The chest of an indoor robot is a flat white face that leans back 25° and carries a display. A dark facing is wanted round the display, between the white face and the display's frame.

Measured up the slope from the chest's lower crease, and from mid-width:

- The chest's flat part is 92 mm half width at the crease and 100 mm at the top, 344 mm up. Beyond it the edges round off at 15 mm radius.
- Display body: 146 × 234 mm, centre at 153 mm, passing through.
- Display frame: 180 × 268 mm, same centre; 7 mm bosses at ±83 mm, 90 mm above and below the centre, pass through. It is placed for a facing 1.5 mm thick.
- Speakers: bodies 24.6 mm, flanges 39 mm, at ±61 mm, 320 mm up.
- People touch and wipe it. It carries only itself, the two 22 g speakers with their caps and a small trim glued on near the top.
- 100 a year.

With the thickness set at 1.5 mm and a flat face beneath, this is a sheet part. Coloured ABS needs no paint, so scratches don't show white. A router with a 6 mm cutter cuts outline and holes in one clamping, without a mould. A laser would melt the outer edge, which stays in sight, and its fumes from ABS hold hydrogen cyanide.

Hands and cloths run over the outer front edge, which the 6 mm cutter would leave sharp. So it is broken by 0.3 mm, with a 90° cutter in the same clamping, front face up.

The outline starts 4 mm above the crease and ends 1.5 mm below the top. Its half width grows from 93 to 102 mm, which roughly follows the chest. It runs up to 4.6 mm past the flat, onto the start of the rounding; the gap there reaches about 0.7 mm, and the glue has to fill it.

The window is 150 × 238 mm, 2 mm clear of the display's sides and 1.2 mm clear of its square corners. The frame covers its edge by 15 mm, so the cut is never seen. Four 8 mm holes pass the bosses and leave 4 mm of sheet to the window. Two 25 mm holes take the speakers, whose flanges hide them.

The part in FreeCAD (millimetres):

```python
"""Chest panel."""

import math
import FreeCAD as App
import Part
from FreeCAD import Vector

SIDES = (-1, 1)
CREASE_Z = 808
CHEST_LEAN = 25
SHOULDER_Z = 1120
SCREEN_V = 153
SCREEN_W = 144
SCREEN_H = 232
PANEL_T = 1.5
EDGE_BREAK = 0.3  # on cut edges that a hand meets
BEZEL_BOSSES = [(s * 83, SCREEN_V + v) for s in SIDES for v in (-90, 90)]
SPEAKERS = [(s * 61, 320) for s in SIDES]


def both(half):
    """A closed outline from its +x half."""
    return [*half, *((-x, y) for x, y in reversed(half))]


def holes(d, points, z0, z1):
    return [Part.makeCylinder(d / 2, z1 - z0, Vector(x, y, z0)) for x, y in points]


def rounded(points, r):
    """A polygon with round corners."""
    corners = [Vector(x, y, 0) for x, y in points]
    arcs = []
    for i, p in enumerate(corners):
        u = (corners[i - 1] - p).normalize()
        v = (corners[(i + 1) % len(corners)] - p).normalize()
        half_angle = u.getAngle(v) / 2
        setback = r / math.tan(half_angle)
        middle = p + (u + v).normalize() * (r / math.sin(half_angle) - r)
        arcs.append((p + u * setback, middle, p + v * setback))
    edges = []
    for i, (start, middle, end) in enumerate(arcs):
        edges.append(Part.Arc(start, middle, end).toShape())
        edges.append(Part.LineSegment(end, arcs[(i + 1) % len(arcs)][0]).toShape())
    return Part.Face(Part.Wire(edges))


CHEST_HOLES = [(8, BEZEL_BOSSES), (25, SPEAKERS)]

top = (SHOULDER_Z - CREASE_Z) / math.cos(math.radians(CHEST_LEAN)) - 1.5
panel = rounded(both([(93, 4), (98, 60), (102, top)]), 4).extrude(Vector(0, 0, PANEL_T))

w = (SCREEN_W + 6) / 2
h = (SCREEN_H + 6) / 2
window = rounded(both([(w, SCREEN_V - h), (w, SCREEN_V + h)]), 4)
panel = panel.cut(window.extrude(Vector(0, 0, PANEL_T)))

top_face = max(panel.Faces, key=lambda f: f.CenterOfMass.z)
panel = panel.makeChamfer(EDGE_BREAK, top_face.OuterWire.Edges)  # the window's edge is hidden
for d, spots in CHEST_HOLES:
    panel = panel.cut(holes(d, spots, 0, PANEL_T))

result = panel
Part.show(result)
```
